Each varistor in our surge protector is disconnected by a contact that swings away once its solder joint melts. It opens once and is never reset. Eight a product: 480,000 a year.

Sizes in mm from the front face of the copper post that carries the contact (ahead) and the post's middle (up).
- Post: its edge is 5 up; keep above 1.5, where a pin passes.
- Varistor tab: forked, 6.7 long, 43.8 to 50.5 ahead, upper face at 11. Tin-bismuth solder, melting at 138 °C, joins it to the contact.
- Slider: a rod pushes up with 6.5 N, 47.2 ahead. After melting, its crown lifts the contact by 5.1 at 35.7 ahead, with 3.1 N left: the spring's 3.7 N less 0.6 N for drawing in the signal pin.
- Open gap to the tab: at least 5.5, for 6 kV.
- Room: 5 wide; up to 17.2 high as far as 37 ahead, 19.3 beyond.
- Surge: 6.25 kA, 10 kA²s. If the varistor shorts, the fuse passes an estimated 140 kA²s.

Two wishes conflict in this leaf: thick copper survives a fault, thin copper bends for a weak spring. I settled on 4.6 x 0.6 mm of hard, tinned copper, stamped and bent to an L.

The foot is welded to the post, since only the tip may let go. The long leg reaches 50.5 mm to the end of the tab. Opening it takes an estimated 2 to 3 N, against the 3.1 N left at the crown. At 3 N that leaves next to nothing for friction, but if the slider stops 0.5 mm short, the gap is still 4.6 × 43.8 / 35.7 = 5.6 mm. At 2.5 N the root sees 2.5 × 36 / 0.276 = 330 MPa and may stay bent, which does no harm in a part that opens once.

Open, it has turned about 8° round the post's edge. At the near end of the tab that gives 43.8 × sin 8.1° = 6.2 mm, above the 5.5 mm needed.

A surge warms its 2.8 mm² by about 7 K. A short circuit is the weak point: from 20 °C the leaf reaches 138 °C at about 145 kA²s, but from 70 °C at only 77. In a hot board the joint may open under fault current.

The model, in OpenSCAD:

```openscad
// Disconnect arm. Ahead is -Y: the post's front face lies at Y = -16.4, its middle at Z = 0.

$fn = 96;

BLADE_T = 1;
TAB_Y = [-66.9, -60.2];
ARM_X = [2.6, 7.2];
ARM_T = 0.6;
ARM_R = 1.5;
ARM_Z = 11;
POST_Y = -15.9;
FOOT_Y = POST_Y - (BLADE_T + ARM_T) / 2;
FOOT_Z = 1.6;

function arc(c, r, from, to, n = $fn / 4) =
    [for (i = [0 : n]) let (a = from + (to - from) * i / n) c + r * [cos(a), sin(a)]];

// Side view of the sheet, bent down to the foot at the inside radius r.
module strip(t, r) {
    bend = [FOOT_Y - t / 2 - r, ARM_Z - r];
    polygon(concat(
        [[TAB_Y[0], ARM_Z + t]],
        arc(bend, r + t, 90, 0),
        [[FOOT_Y + t / 2, FOOT_Z], [FOOT_Y - t / 2, FOOT_Z]],
        arc(bend, r, 0, 90),
        [[TAB_Y[0], ARM_Z]]
    ));
}

module arm() {
    rotate([90, 0, 90])
        linear_extrude(height = ARM_X[1] - ARM_X[0], center = true)
            strip(ARM_T, ARM_R);
}

arm();
```
